This nut anchors an M10 x 1.5 bolt in steel strut channel: it enters a 22.2 mm mouth lengthwise, turns 90 degrees clockwise (seen from the bolt) between walls 36.3 mm apart, then must stop against 36 N m and grip two 2.5 mm lips, centred 12.35 mm each side of the bolt axis. It carries 4,890 N of pull and 3,560 N along the channel, indoors; 1,000,000 are needed a year.

A coil spring of 1.1 mm wire, 19 mm outside, sits on its back, centred on the bolt, and must stay attached. Seen from the back, with the origin on the bolt axis and x along the nut, the spring's straight tail runs from (-8.6, 2.5) to (-11.9, -8.9); its centreline lies 0.55 mm above the back for 1.5 mm, then slopes to 1.05 mm below it at 6.5 mm and stays there.

Two opposite corners are cut back to 35.7 mm across, so they pass the 36.3 mm between the walls; the other two stay at 39.8 mm and jam about 4 degrees past square, which takes the tightening torque.

At this volume I crop mild steel bar, 19 x 14 mm with rounded edges, and coin the grooves, teeth, notch and chamfers, so their walls slope. Grooves 5.5 mm wide and 1.8 mm deep guide the lips onto seven teeth each. Case hardening lets the teeth bite. It also raises the core's yield to an expected 350 MPa, against about 85 MPa beside the hole at full pull. The bolt's preload at 36 N m, about 18 kN, bends it far harder: to about 310 MPa, which still needs proving on samples. This sets the thickness: at 8 mm the preload would bring about 960 MPa, and the nut would yield before it is tight. Through 14 mm a punch as slim as this hole would be overloaded, so the hole is drilled. The spring is pressed 6 mm further than by an 8 mm nut, which takes about 15 N instead of 10 while the nut turns, and its coils still stay apart.

The notch follows the tail's slope and foot. It is 1.6 mm deep, so a punch can go down 0.5 mm and fold two lips over the wire. A hardened case would crack there, so stop-off paint must keep the back round the notch soft during case hardening. Zinc plating comes after hardening and before the punch, with the thread tapped oversize.

The part in FreeCAD (millimetres):

```python
"""Nut: x runs along it and z up from the gripping face, on the bolt's axis; the back, where the spring sits, is at z = thickness."""

import math

import FreeCAD as App
import Part
from FreeCAD import Vector

channel_wall = 2.5
channel_mouth = 22.2
length, width, thickness, edge_r = 34, 19, 14, 2  # strut nut: passes the mouth, turns between the walls, and bears the bolt's preload
turn_r = 17  # half of each end curves away to a turning corner; the other half runs straight to a stop corner
swell_length, swell_turn_r = 35, 20  # coining spreads the ends; the stop corners meet the walls 4 degrees past square
swell_h, swell_runout_h = 3, 6
thread_d = 10
chamfer_d, chamfer_angle = 10.8, 110
lead_in_d, lead_in_angle = 10.5, 90  # on the gripping face, where it takes away the drilled hole's burr
groove_spacing = channel_mouth + channel_wall
groove_w, groove_floor_w, groove_depth = 5.5, 3.3, 1.8
teeth, tooth_pitch, tooth_h = 7, 3, 0.8
tooth_root_w, tooth_tip_w, tooth_crest_w = 2.4, 1.2, 0.2
wire_d, coil_d = 1.1, 19
coil_r = (coil_d - wire_d) / 2
tail_angle = 16  # from the nut's cross direction
tail_l = 11.8
ramp_foot = 6.5
ramp_head = 1.5
notch_w, notch_depth = 2, 1.6
notch_floor_w = 0.8  # the wire beds on the floor and between both walls
stake_at, stake_angle = 8.4, 18  # along the tail, and off square to it
stake_l, stake_w, stake_floor_l, stake_floor_w = 6.2, 2.2, 4.4, 0.8
stake_depth = notch_depth - wire_d  # the punch goes down to the wire
lip_l, lip_gap = 1.9, 0.4  # the two lips that it closes on the wire
X, Z = Vector(1, 0, 0), Vector(0, 0, 1)
spring_place = App.Placement(Vector(0, 0, thickness), App.Rotation(Z, -tail_angle))
tail_place = spring_place * App.Placement(Vector(-coil_r, 0, 0), App.Rotation())
across_tail = tail_place * App.Placement(Vector(), App.Rotation(X, 90))  # x across the tail, y up, z along it
tail_z = wire_d / 2 - notch_depth


def trapezoid(base_w, top_w, height):
    return [(-base_w / 2, 0), (base_w / 2, 0), (top_w / 2, height), (-top_w / 2, height)]


def closed_wire(points):
    return Part.makePolygon(points + points[:1])


def groove():
    """The room of one groove; its teeth grow from the two walls in turn."""
    half_l = width / 2 + 0.5
    profile = closed_wire([Vector(x, -half_l, z) for x, z in trapezoid(groove_w, groove_floor_w, groove_depth)])
    room = Part.Face(profile).extrude(Vector(0, 2 * half_l, 0))
    for i in range(teeth):
        tooth_y = (i - (teeth - 1) / 2) * tooth_pitch
        sections = []
        for wall, w in ((1, tooth_root_w), (-1, tooth_tip_w)):
            wall_x = (-1) ** i * wall * groove_w / 2
            sections.append(closed_wire([
                Vector(wall_x, tooth_y + y, groove_depth - tooth_h + z)
                for y, z in trapezoid(tooth_crest_w, w, tooth_h)
            ]))
        room = room.cut(Part.makeLoft(sections, True, True))
    return room


def notch():
    """The room of the notch: it follows the tail's foot and ramp, so that its walls keep the crank from swivelling."""
    sections = []
    for along, z in ((tail_l + edge_r, -notch_depth), (ramp_foot, -notch_depth), (ramp_head, 0)):
        sections.append(closed_wire([
            Vector(x, z + y, along - wire_d / 4)
            for x, y in trapezoid(notch_floor_w, notch_w, notch_depth)
        ]))
    return Part.makeLoft(sections, True, True).transformed(across_tail.toMatrix())


def end_cut():
    """The room beyond one end, as sheared and coined."""
    swelled, cropped = (swell_length, swell_turn_r), (length, turn_r)
    sections = []
    for z, (over_all, r) in ((-1, swelled), (swell_h, swelled), (swell_runout_h, cropped), (thickness + 1, cropped)):
        turning = Part.makeCircle(r, Vector(over_all / 2 - r, 0, z), Z, 0, 45)
        straight = Part.makePolygon([
            turning.Vertexes[-1].Point,
            Vector(length, width, z),
            Vector(length, -width, z),
            Vector(over_all / 2, -width, z),
            turning.Vertexes[0].Point,
        ])
        sections.append(Part.Wire([turning] + straight.Edges))
    return Part.makeLoft(sections, True, True)


def open_nut():
    """The nut with its notch still open."""
    # Bar
    bar_l = swell_length + 2
    nut = Part.makeBox(bar_l, width, thickness, Vector(-bar_l / 2, -width / 2, 0))
    nut = nut.makeFillet(edge_r, [e for e in nut.Edges if e.BoundBox.XLength > 1])
    # Ends
    end = end_cut()
    for turn in (0, 180):
        nut = nut.cut(end.rotated(Vector(), Z, turn))
    # Hole, chamfered at both mouths
    nut = nut.cut(Part.makeCylinder(thread_d / 2, thickness + 2, Vector(0, 0, -1)))
    for mouth_z, inward, d, angle in ((thickness, -Z, chamfer_d, chamfer_angle), (0, Z, lead_in_d, lead_in_angle)):
        cone_h = d / 2 / math.tan(math.radians(angle / 2))
        nut = nut.cut(Part.makeCone(d / 2, 0, cone_h, Vector(0, 0, mouth_z), inward))
    # Grooves and notch
    lip_groove = groove().translated(Vector(groove_spacing / 2, 0, 0))
    for turn in (0, 180):
        nut = nut.cut(lip_groove.rotated(Vector(), Z, turn))
    return nut.cut(notch())


unstaked = open_nut()
stake = tail_place * App.Placement(Vector(0, -stake_at, 0), App.Rotation(Z, -stake_angle))

# Lips: the notch's walls, driven onto the wire's shoulders
lips = Part.makeBox(stake_floor_l, lip_l, wire_d / 2, Vector(-stake_floor_l / 2, -lip_l / 2, tail_z))
lips = lips.transformed(stake.toMatrix())
gap_z = tail_z + math.sqrt((wire_d / 2) ** 2 - (lip_gap / 2) ** 2)
gap_right, gap_left = Vector(lip_gap / 2, gap_z, 0), Vector(-lip_gap / 2, gap_z, 0)
wire_round = Part.Arc(gap_right, Vector(0, tail_z - wire_d / 2, 0), gap_left).toShape()
gap_sides = Part.makePolygon([
    gap_left,
    Vector(-lip_gap / 2, tail_z + wire_d, 0),
    Vector(lip_gap / 2, tail_z + wire_d, 0),
    gap_right,
])
wire_room = Part.Face(Part.Wire([wire_round] + gap_sides.Edges)).extrude(Vector(0, 0, tail_l))
lips = lips.cut(wire_room.transformed(across_tail.toMatrix()))
nut = unstaked.fuse(lips)

# The punch's mark
sections = []
for l, w, z in ((stake_l, stake_w, 0), (stake_floor_l, stake_floor_w, -stake_depth)):
    sections.append(closed_wire([
        Vector(-l / 2, -w / 2, z),
        Vector(l / 2, -w / 2, z),
        Vector(l / 2, w / 2, z),
        Vector(-l / 2, w / 2, z),
    ]))
mark = Part.makeLoft(sections, True, True).transformed(stake.toMatrix())

result = nut.cut(mark).removeSplitter()
Part.show(result)
```
